- Closes the left half of a robot's base drum, where a cable loop rolls as the robot turns.
- Datum: the turning axis and the underside of the base. Angles run from the front toward the robot's left.
- Two posts carry it, at 0° and 140°, with narrow lands 169.8 mm from the axis. Each has five M5 threads, at heights of 46, 82, 118, 154 and 190 mm.
- The right half laps over it from outside at the front post and shares those five screws.
- Below it is the base's foot, whose top is at 24 mm. Above it a table turns, whose underside is at 216 mm.
- The moving cables reach out to a radius of 146 mm, and a fixed cable clamp on the foot to 167 mm.
- No load but knocks and a leaning knee. Dusty hall.
- It comes off for cable service.
- 800 a year.

The cover has to keep a round shape between two posts 140° apart and survive knocks, so it is 3 mm S235 sheet, laser cut flat with its holes, rolled and painted. A moulded shell would need a large tool for 800 a year.

The inner radius is 170 mm, which lies on the lands and leaves 24 mm to the cables. The sheet runs from 25 to 213 mm in height: 1 mm clear of the foot, and 3 mm under the turning table, so a slightly uneven edge can't rub. It sweeps 146°, 3° past each row of screws. That is 9 mm of sheet beyond the hole centres, enough to sit under the screw heads and to give the other half something to lap.

The ten holes are 6 mm for M5 screws. The half millimetre of play each way takes up the error of rolling.

The model, in CadQuery:

```python
"""Left drum cover. Half of the drum that hides the cable loop. The right one laps over the left one at the front."""

import math
import cadquery as cq

UP = (0, 0, 1)


def polar(r, degrees):
    return r * math.cos(math.radians(degrees)), r * math.sin(math.radians(degrees))


FOOT_HEIGHT = 24
DRUM_R, DRUM_TOP, DRUM_SHEET = 170, 213, 3  # the covers lie on this radius
WALL_ANGLE = 40
COVER_SCREW_HEIGHTS = range(46, 191, 36)


def cover_way(degrees):
    """Outward from the drum, at this angle from the front toward the robot's left."""
    return (*polar(1, degrees - 90), 0)


COVER_LAP, COVER_BOTTOM = 3, FOOT_HEIGHT + 1  # degrees past the screws
COVER_SWEEP, COVER_HOLE = 180 - WALL_ANGLE + 2 * COVER_LAP, 6


def drum_cover_place(side):
    """Inner radius, and the angle from +x at which it begins."""
    return (DRUM_R, -90 - COVER_LAP) if side > 0 else (DRUM_R + DRUM_SHEET, 90 + WALL_ANGLE - COVER_LAP)


side = 1

r, start = drum_cover_place(side)
cover = (
    cq.Workplane("XZ")
    .moveTo(r, COVER_BOTTOM)
    .rect(DRUM_SHEET, DRUM_TOP - COVER_BOTTOM, centered=False)
    .revolve(COVER_SWEEP, (0, 0, 0), (0, 1, 0))
    .rotate((0, 0, 0), UP, start)
)

# screw holes
for a in (0, side * (180 - WALL_ANGLE)):
    holes = (
        cq.Workplane(cq.Plane(origin=(0, 0, 0), xDir=UP, normal=cover_way(a)))
        .workplane(offset=r + DRUM_SHEET)
        .pushPoints([(z, 0) for z in COVER_SCREW_HEIGHTS])
        .circle(COVER_HOLE / 2)
        .extrude(-4)
    )
    cover = cover.cut(holes)

result = cover
```
